- Guards the elbow's belt drive on the side of a welding robot's upper arm.
- Measure from the shoulder axis (x along the arm, y across it) and from the arm's middle plane (z).
- Seat: flat face at z = 55; its rounded outline runs from x = 66 to 306 and y = −46 to 75.
- M3 threads in the seat at (260, 40), (230, −33), (92, −15) and (100, 63).
- Belt pulleys: radius 25 at (260, 0), out to z = 77; radius 17 at (119, 20), out to z = 78.
- A gear flange, Ø83 about (260, 0), stands 5 mm above the seat. It is notched 12 mm wide at the first two threads. Eight M3 screw heads stand on it, up to z = 63 and out to Ø82.5.
- Spatter, knocks by hand; the arm swings at 529°/s.
- Quantity: 1,500 a year.

The pulleys set the height. The crown lies at z = 81.5 with a 2.5 mm wall, so its inside at z = 79 clears the motor pulley by 1 mm.

I mould it in PC-ABS V0: the shape is a domed shell with four bosses, and the plastic is flame-retardant.

- The rim follows the arm's outline, and the sides round over into a flat crown.
- The bosses are 8.5 mm across at the seat, so the two near the gear fit its 12 mm notches. Ribs tie all four to the rim.
- Screw heads sit at z = 67, sunk in wells. That leaves 12 mm of boss under them, and an M3 × 20 reaches 8 mm into the arm.
- A shallow facet on the crown runs out toward the shoulder. It takes at most 0.9 mm off the wall.
- A small flat on the rim is where the gate is cut off.

The model, in build123d:

```python
"""Left arm cover. It lies on the arm's -Z side: the brief's z = 55 is z = -55 here."""

import math
from collections import namedtuple
from itertools import accumulate
from build123d import *

SEAT_Z = 55
ARM_COVER_Z = 81.5
ARM_BEAM = [(306, 0), (300, -23), (283, -40), (260, -46), (231, -40), (202, -29), (170, -24), (140, -23), (112, -24), (90, -26), (76, -27),
            (69, -20), (66, 0), (67, 28), (72, 55), (78, 68), (90, 73), (110, 75), (140, 75), (181, 71), (218, 63), (253, 51), (282, 40), (299, 24)]
ARM_CROWN = [(293, 0), (289, -16), (277, -29), (259, -34), (233, -29), (204, -19), (172, -13), (143, -11), (120, -11), (107, -11), (99, -10),
             (96, -5), (94, 7), (95, 27), (99, 46), (103, 56), (110, 60), (122, 62), (143, 62), (181, 58), (216, 50), (249, 38), (275, 27), (288, 16)]
ARM_FACET = [(270, -48), (244, 5), (196, 18), (130, 28), (130, -48)]
COVER_EDGE = [(0, 0), (0.2, 0.05), (0.4, 0.15), (0.6, 0.31), (0.78, 0.52), (0.92, 0.77), (1, 1)]  # rise, and way from rim to crown
ROOM_EDGE = [(0.982, 1), (1, 1.35)]  # inside a cover the wall runs on into the crown in a fillet
COVER_WALL = 2.5
ARM_SCREWS = [((260, 40), 75), ((230, -33), 250), ((92, -15), 270), ((100, 63), 95)]  # place, and the way to the rim
ARM_SCREW_Z = 67
HOLDER_STUD = 8
HOLDER_SLEEVE = (13, 18, 10)


def polar(radius, angle, about=(0, 0)):
    return about[0] + radius * math.cos(math.radians(angle)), about[1] + radius * math.sin(math.radians(angle))


def corners(width, height, about=(0, 0)):
    return [(about[0] + i * width / 2, about[1] + k * height / 2) for i, k in ((-1, -1), (1, -1), (1, 1), (-1, 1))]


def rod(d, z0, z1, at=(0, 0), draft=0):
    """A cylinder along Z; with draft it is d across at z1 and wider at z0."""
    place, length = Plane((*at, z0), (1, 0, 0), (0, 0, z1 - z0)), abs(z1 - z0)
    return Solid.make_cone(d / 2 + length * math.tan(math.radians(draft)), d / 2, length, place) if draft else Solid.make_cylinder(d / 2, length, place)


def slab(outline, z0, z1, corner=0):
    """A polygon drawn from z0 to z1, with its corners rounded."""
    with BuildPart() as prism:
        with BuildSketch(Plane.XY.offset(z0)) as plan:
            Polygon(*outline, align=None)
            if corner:
                fillet(plan.vertices(), corner)
        extrude(amount=z1 - z0, dir=(0, 0, 1))
    return prism.part.solid()


CLEARANCE = {2.5: 2.9, 3: 3.4, 4: 4.5, 5: 5.5, 6: 6.6, 8: 9, 10: 11}


def closed_curve(points, like=None):
    """A smooth closed wire through the points; curves of one loft take their pace from the same outline."""
    steps = [math.dist(a, b) for a, b in zip(like, like[1:] + like[:1])] if like else [1] * len(points)
    points, pace = [Vector(p) for p in points], [0, *accumulate(steps)]
    speed = ((points[1] - points[0]).length + (points[0] - points[-1]).length) / (steps[0] + steps[-1])
    start = Edge.make_spline(points, periodic=True, parameters=pace).tangent_at(0) * speed
    return Wire([Edge.make_spline([*points, points[0]], [start, start], parameters=pace, scale=False)])


def inset(outline, by):
    """The outline moved inward."""
    around = list(zip(outline[-1:] + outline[:-1], outline, outline[1:] + outline[:1]))
    hand = math.copysign(1, sum(p[0] * b[1] - b[0] * p[1] for _, p, b in around))
    ways = [((Vector(p) - Vector(a)).normalized() * math.dist(p, b) + (Vector(b) - Vector(p)).normalized() * math.dist(a, p)).normalized() for a, p, b in around]
    return [(p[0] - hand * by * w.Y, p[1] + hand * by * w.X) for p, w in zip(outline, ways)]


def dome(rim, crown, z0, z1, wall=0, edge=COVER_EDGE):
    """A cover's body from its rim at z0 to its flat crown at z1; with a wall, the room under it."""
    side = math.copysign(1, z1 - z0)
    low, high = inset(rim, wall), inset(crown, wall / 3)
    z0, z1 = z0 - side * 0.2 * bool(wall), z1 - side * wall
    return Solid.make_loft([closed_curve([(a[0] + (b[0] - a[0]) * way, a[1] + (b[1] - a[1]) * way, z0 + (z1 - z0) * rise) for a, b in zip(low, high)], rim)
                            for rise, way in (edge[:-1] + ROOM_EDGE if wall else edge)])


Moulded = namedtuple("Moulded", "outer room bosses holes")


def screw_hole(m, z0, seat, z1, at):
    """A clearance hole from z0 to the head's seat, and the head's well from there to z1. The HOLDER sizes are for an M8 stud, which this cover does not have."""
    hole, well = (HOLDER_SLEEVE[0] + 0.6, HOLDER_SLEEVE[1] + 1) if m == HOLDER_STUD else (CLEARANCE[m], 1.5 * m + 2)
    return rod(hole, seat, z0, at, 0.6).fuse(rod(well, z1, seat, at, 1))


def rim_boss(at, toward, z0, z1, d):
    """A screw boss, tied to the cover's rim by a rib."""
    with BuildPart() as boss:
        with BuildSketch(Plane.XY.offset(z0)):
            SlotCenterPoint(polar(6, toward, at), at, 1.6)
        extrude(amount=z1 - z0, taper=-0.6)
        add(rod(d, z1, z0, at, 1))
    return boss.part


def arm_shell(side):
    z0, z1 = side * SEAT_Z, side * ARM_COVER_Z
    with BuildPart() as outer:
        add(dome(ARM_BEAM, ARM_CROWN, z0, z1))
        fade = Pos(130, 0, z1) * Rot(0, side * 0.35, 0) * Pos(-130, 0)  # the shallow facet on the crown runs out toward the shoulder
        add(fade * Solid.make_loft([Wire.make_polygon([(*p, side * z) for p in inset(ARM_FACET, -2 * z)]) for z in (0, 2)], True), mode=Mode.SUBTRACT)
    return Moulded(outer.part, dome(ARM_BEAM, ARM_CROWN, z0, z1, COVER_WALL),
                 [rim_boss(at, toward, z0, z1, 8.5) for at, toward in ARM_SCREWS],
                 [screw_hole(3, z0, side * ARM_SCREW_Z, z1 + side, at) for at, _ in ARM_SCREWS])


def moulding(shell, *gate_land):
    """gate_land: a small flat on the rim, at which the gate is cut off"""
    with BuildPart() as cover:
        add(shell.outer)
        add(shell.room.cut(*shell.bosses) if shell.bosses else shell.room, mode=Mode.SUBTRACT)
        add(shell.holes, mode=Mode.SUBTRACT)
        for land in gate_land:
            add(land)
    return cover.part


def arm_gate(side, length):
    return slab(corners(5, length, (127, 73.8 + length / 2)), side * SEAT_Z, side * (SEAT_Z + 1.5))


result = moulding(arm_shell(-1), arm_gate(-1, 1.7))
```
